Two of these sit side by side as the nose of a toy helicopter. Left and right must be the same piece, so 40,000 a year.

Datum: middle of the lower rear edge, x pointing forward. The rear face is 15 wide and 15 high, flush with the hull behind. A stud there, 4.08 wide and 2.3 high, sits at y = 0, z = 7.5, and the nose slides onto it sideways. On the outer side face, y = 7.5 or −7.5, a windscreen pin stands at x = 7.1, z = 7.5. Its foot is 14 long, 4.08 wide and 2.3 high, and it slides in from the rear first. Grooves follow the system: 4 across, centre 2.2 deep, mouth 3, and they may stop at 2.4. Pulling the windscreen off takes about 30 N. You have 35 mm forward of the rear face.

Because one piece serves both sides, it is symmetrical: a groove across the rear and one in each side. The side grooves end 14.2 mm from the rear face, which stops the 14 mm foot with its pin in the right place. There the nose is still about 12 mm high; beyond, it curves down to 1.8 at the tip, 30 mm out.

Two shallow grooves take 4.8 of the 15 mm width. The hollow between them is 7.6 wide, which leaves walls of 1.3. A 30 N pull on lips 0.88 thick and 11.5 long gives 1.5 MPa, so ABS is strong enough, and it shrinks less than nylon on a curved show surface.

It is injection moulded, open below. Side and rear grooves meet at the corners, where their cores would cross. Each pair ends in an open window there, so the slides can draw one after the other.

The part in CadQuery (millimetres):

```python
"""Nose half. The origin is the brief's datum, but x points to the rear here: the nose runs from x = 0 to x = -30."""

import math
import cadquery as cq

GRID = 15
HALF = GRID / 2
EDGE = 0.25  # radius on a block's edges
AXLE = 4  # the system's axle: grooves and holes have this size
GROOVE_SINK = 2.2  # middle of a round groove under the face
GROOVE_MOUTH = 3
FLAT_DEPTH = 2.4  # a flat groove is a round one, cut off at this depth
GROOVE_GRIP = 9.5  # a groove is parallel so far from its core's tip, and opens out beyond
GROOVE_FLARE = 0.05  # in width
ENTRY = 0.6  # length of the lead-in at each open end of a groove
CROSSING_W = 4.8  # the square window at a corner where two grooves meet
WALL = 1.5
SKIN = 1.2  # what a coring leaves standing
DRAFT = 0.6
LEAD = 0.3  # lead-in chamfers
NOSE_L = 2 * GRID
NOSE_TIP = 1.8
NOSE_MID = 11.7  # height half way along
NOSE_GROOVE_L = 14.2
NOSE_SPINE = 7.6  # width of the hollow between the side grooves
NOSE_SILL = 4.3  # height of the hollow under them
SIDES = (-1, 1)


def groove_section(x, flare=0, lead=0):
    """A flat groove's section at x, sunk under z = 0."""
    wider = flare + 2 * lead
    radius = (AXLE + wider) / 2
    mouth = (GROOVE_MOUTH + wider) / 2
    floor = -FLAT_DEPTH - flare / 2
    angle = math.acos(mouth / radius)
    shoulder = radius * math.sin(angle) - GROOVE_SINK
    mid_y = radius * math.cos(angle / 2)
    mid_z = radius * math.sin(angle / 2) - GROOVE_SINK
    return (
        cq.Workplane("YZ", origin=(x, 0, 0))
        .moveTo(-mouth, 0)
        .lineTo(mouth, 0)
        .lineTo(mouth, shoulder)
        .threePointArc((mid_y, mid_z), (radius, -GROOVE_SINK))
        .lineTo(radius, floor)
        .lineTo(-radius, floor)
        .lineTo(-radius, -GROOVE_SINK)
        .threePointArc((-mid_y, mid_z), (-mouth, shoulder))
        .close()
    )


def half_groove(length):
    """The room of a groove under z = 0, from x = 0 to its lead-in at length."""
    parallel = min(length - ENTRY, GROOVE_GRIP)
    flare = (length - ENTRY - parallel) * GROOVE_FLARE
    stations = [(parallel, 0), *([(length - ENTRY, flare)] if flare else []), (length, flare, LEAD)]
    opening = cq.Solid.makeLoft([groove_section(*station).val() for station in stations], True)
    return groove_section(0).extrude(parallel).union(cq.Workplane(obj=opening))


def lay(origin, along, out):
    """The place whose x runs along, and whose z looks out."""
    return cq.Location(cq.Plane(origin, along, out))


NOSE_WINDOW = FLAT_DEPTH + LEAD  # length and depth of the windows in which the side grooves meet the rear one


def nose_side_groove(side):
    place = lay((-NOSE_GROOVE_L, side * HALF, HALF), (1, 0, 0), (0, side, 0))
    return cq.Workplane(obj=half_groove(NOSE_GROOVE_L - NOSE_WINDOW).val().moved(place))


def nose_rear_groove(side):
    """One half of the rear groove, with its corner window."""
    window = (
        cq.Workplane()
        .box(NOSE_WINDOW, CROSSING_W, NOSE_WINDOW, centered=(False, True, False))
        .translate((HALF - NOSE_WINDOW, 0, -NOSE_WINDOW))
    )
    room = half_groove(HALF - NOSE_WINDOW).union(window)
    return cq.Workplane(obj=room.val().moved(lay((0, 0, HALF), (0, side, 0), (1, 0, 0))))


def nose_block(wall=0):
    return (
        cq.Workplane("XZ", origin=(0, HALF, 0))
        .moveTo(0, GRID - wall)
        .threePointArc((-NOSE_L / 2, NOSE_MID - 1.1 * wall), (-NOSE_L, NOSE_TIP - 1.2 * wall))
        .lineTo(-NOSE_L, -wall)
        .lineTo(0, -wall)
        .close()
        .extrude(GRID)
    )


def nose_hollow():
    # Open below, and narrow between the grooves
    rear, front = FLAT_DEPTH + SKIN, NOSE_L - 2 * WALL

    def core(start, width, height):
        return (
            cq.Workplane()
            .center(-(start + front) / 2, 0)
            .rect(front - start, width)
            .extrude(height, taper=DRAFT)
        )

    return (
        core(rear, NOSE_SPINE, GRID)
        .union(core(NOSE_GROOVE_L + SKIN, GRID - 2 * WALL, GRID))
        .union(core(WALL, GRID - 2 * WALL, NOSE_SILL))
        .intersect(nose_block(WALL))
    )


nose = nose_block().edges().fillet(EDGE)
for side in SIDES:
    nose = nose.cut(nose_rear_groove(side)).cut(nose_side_groove(side))

result = nose.cut(nose_hollow())
```
